Needed: 4,000 a year, four per truck. Each carries one of the rollers that guide a stacker's fork carriage in its mast rails.

Distances count from the inner face of the carriage's side plate, toward the rail.
- Side plate: S355, 20 thick, with a laser-cut 30 mm hole. The carriage passes the lift cylinder with only 3 between it and the plate's outer face, and the weld must clear it too.
- Roller: sealed bearing, bore 30, outside 69.5, 22 wide. It must lie wholly between the rail's flanges, which begin at 3, and must come off by hand once its retaining ring, DIN 471 for a 30 mm shaft, is removed.
- Rail's web: at 38. A nylon pad 6.5 thick, on a 1 mm shim, slides along it with 0.5 play. It is held to the stub's end by an M6 x 16 countersunk screw that enters by 10.
- Radial load at the roller's middle: up to 13.4 kN.

The stub is a short cantilever that has to be welded to its plate, so I turn it from S355 bar.

A collar, 40 across and 4 thick, rests on the side plate and sets the roller at 4 to 26, inside the flanges. The load then acts 15 from the plate: 13,400 x 15 = 201 N m. On the 29.7 spigot that gives 201,000 / 2,570 = 78 MPa, well within S355.

The spigot has 0.3 play in the cut hole. It is 17 long in a 20 mm plate, which leaves a 3 mm recess for the weld at the back.

The roller's seat is 29.98, a sliding fit, so the bearing comes off by hand. The ring's groove begins right behind the roller, at 26. The end lies at 30: with shim and pad that makes 37.5, and 0.5 remains to the web. The M6 thread is 14 deep for the 10 that the screw needs.

CAD program (FreeCAD, mm):

```python
"""Roller stub."""

import FreeCAD as App
import Part
from FreeCAD import Vector

ROLLER_W = 22
STUB_D = 30
STUB_COLLAR = 4
STUB_L = 30


def boss(d, z0, z1):
    """A round about z, from z0 to z1."""
    return Part.makeCylinder(d / 2, z1 - z0, Vector(0, 0, z0))


STUB_BACK, COLLAR_D, STUB_GROOVE_D, STUB_GROOVE_W, STUB_THREAD = 17, 40, 28.6, 1.6, 14  # groove for a circlip DIN 471 30
STUB_SPIGOT, STUB_SEAT = STUB_D - 0.3, STUB_D - 0.02  # for the side plate's cut hole; g6 for the roller, which comes off by hand

back, r, groove = STUB_SPIGOT / 2, STUB_SEAT / 2, STUB_COLLAR + ROLLER_W
stub = Part.makeCone(back - 1, back, 1, Vector(0, 0, -STUB_BACK)).multiFuse([
    boss(STUB_SPIGOT, 1 - STUB_BACK, 0),
    boss(COLLAR_D, 0, STUB_COLLAR),
    boss(STUB_SEAT, STUB_COLLAR, groove),
    boss(STUB_GROOVE_D, groove, groove + STUB_GROOVE_W),
    boss(STUB_SEAT, groove + STUB_GROOVE_W, STUB_L - 0.5),
    Part.makeCone(r, r - 0.5, 0.5, Vector(0, 0, STUB_L - 0.5)),
])
stub = stub.cut(boss(6, STUB_L - STUB_THREAD, STUB_L))

result = stub.removeSplitter()
Part.show(result)
```
